- The part supports the top skin of a drone's centre section, so that the panels beside it stay narrow and fair.
- Datum: x from the centreline, y aft, z up from the chord plane; mm.
- It stands at y 442, square to the flight direction. Its neighbours in the same role are at y 355 and 515.
- Skin: the underside of its lining is at about z 31 in the middle and z 20 at x ±316. The part is bonded along it.
- Two ribs, 3 thick, at x ±129.5, may be notched from above. Two root ribs have their inner faces at x ±316.
- A receiver, with its top at z 24.5, ends at y 438.
- Air load: the skin pulls up with 0.043 N per mm of length.
- Closed, damp bay at up to 45 °C. 100 a year.

This is a light beam glued under a curved skin. Between the two inner ribs it spans 256 mm, where the air load gives 0.043 × 256² / 8 = 350 N mm.

A strip 3 mm thick and 6 mm deep has a section modulus of 18 mm³ and sees about 20 MPa, even if the skin doesn't help. At 4 mm deep it would see 44 MPa, too near the strength of cedar.

Cedar is light and glues well. The strip is laser-cut along the grain, so the bending runs with the fibres, and then varnished against damp. Both edges follow the skin's curve, which falls about 11 mm from the middle to each end. Cutting the curve avoids bending the wood and building in a spring force that would push on the skin.

The strip runs in one piece through notches in the inner ribs. At 631.8 mm it stops 0.1 mm short of each root rib. The 3 mm thickness also leaves 2.5 mm to the receiver.

The part in OpenSCAD (millimetres):

```openscad
// Middle former, drawn flat: x from the centreline, y up from the chord plane,
// z forward from the middle of its thickness, which stands at the brief's y 442.

$fn = 96;

BOND = 0.15;
// x, leading edge, trailing edge, thickness, hump
PLAN = [
    [0, 22, 682, 76, 18],
    [160, 31, 664, 73, 17],
    [322, 60, 606, 62, 14],
    [480, 103, 539, 45, 8]
];
CAMBER = 0.17;  // of the thickness, well forward as a tailless wing needs it
SKIN = 0.5;
LINING = 2;
INSIDE = SKIN + BOND;  // what is bonded to a skin lies this far under the outer face
LINED = INSIDE + LINING + BOND;  // and what is bonded to its lining, this far
STATION_STEP = 5;
JOINT_X = 320;
PLY = 3;
ROOT_PLY = 4;
FORMER_Y = 442;
FORMER_DEEP = 6;
BAY_END = JOINT_X - ROOT_PLY - 0.1;

// PLAN with its second row mirrored across the centreline
rows = concat([[-PLAN[1][0], PLAN[1][1], PLAN[1][2], PLAN[1][3], PLAN[1][4]]], PLAN);

function slope(i) =
    let (a = rows[i - 1], b = rows[i], c = rows[i + 1],
         before = b[0] - a[0], after = c[0] - b[0])
    ((b - a) / before * after + (c - b) / after * before) / (before + after);

// The row of leading edge, trailing edge, thickness and hump at x, on a fair curve through PLAN.
function station(x) =
    let (k = max([for (i = [1 : len(rows) - 3]) if (rows[i][0] <= abs(x)) i]),
         h = rows[k + 1][0] - rows[k][0],
         t = (abs(x) - rows[k][0]) / h)
    (1 + 2 * t) * pow(1 - t, 2) * rows[k]
    + t * pow(1 - t, 2) * h * slope(k)
    + t * t * (3 - 2 * t) * rows[k + 1]
    + t * t * (t - 1) * h * slope(k + 1);

// Chordwise position and height of the upper face at the chord fraction u squared.
// NACA four-digit thickness.
function outer(row, u) =
    let (lead = row[1], trail = row[2], thick = row[3], hump = row[4],
         s = u * u,
         half = 5 * thick * (0.2969 * u - 0.126 * s - 0.3516 * pow(s, 2) + 0.2843 * pow(s, 3) - 0.1036 * pow(s, 4))
                + SKIN * s + hump * 4.2 * u * pow(1 - s, 3))
    [lead + (trail - SKIN - lead) * s,
     half + CAMBER * thick * 256 / 27 * s * pow(1 - s, 3)];

// The same, inset under the face.
function contour(row, u, inset) =
    let (d = outer(row, u + 1e-4) - outer(row, u - 1e-4))
    outer(row, u) + inset * [d[1], -d[0]] / norm(d);

function knot_at(row, y, inset, low = 0, high = 1, n = 30) =
    n == 0 ? low :
    let (middle = (low + high) / 2)
    contour(row, middle, inset)[0] < y
        ? knot_at(row, y, inset, middle, high, n - 1)
        : knot_at(row, y, inset, low, middle, n - 1);

function height(row, y, inset) = contour(row, knot_at(row, y, inset), inset)[1];

// The room under the lining for the edge of a strip of that width.
function web_height(x, y, width, inset) =
    let (row = station(x))
    min([for (k = [-width / 2, width / 2]) height(row, y - k, inset)]);

function stations(x0, x1) =
    let (count = round((x1 - x0) / STATION_STEP))
    [for (k = [0 : count]) x0 + (x1 - x0) * k / count];

// The front view of a wall that stands across the centre section.
module wall_blank(y, x0, x1, inset, inner) {
    top = [for (x = stations(x0, x1)) [x, web_height(x, y, PLY, inset)]];
    polygon(concat(
        top,
        [for (i = [len(top) - 1 : -1 : 0]) top[i] - [0, inner]]
    ));
}

linear_extrude(height = PLY, center = true)
    wall_blank(FORMER_Y, -BAY_END, BAY_END, inset = LINED, inner = FORMER_DEEP);
```
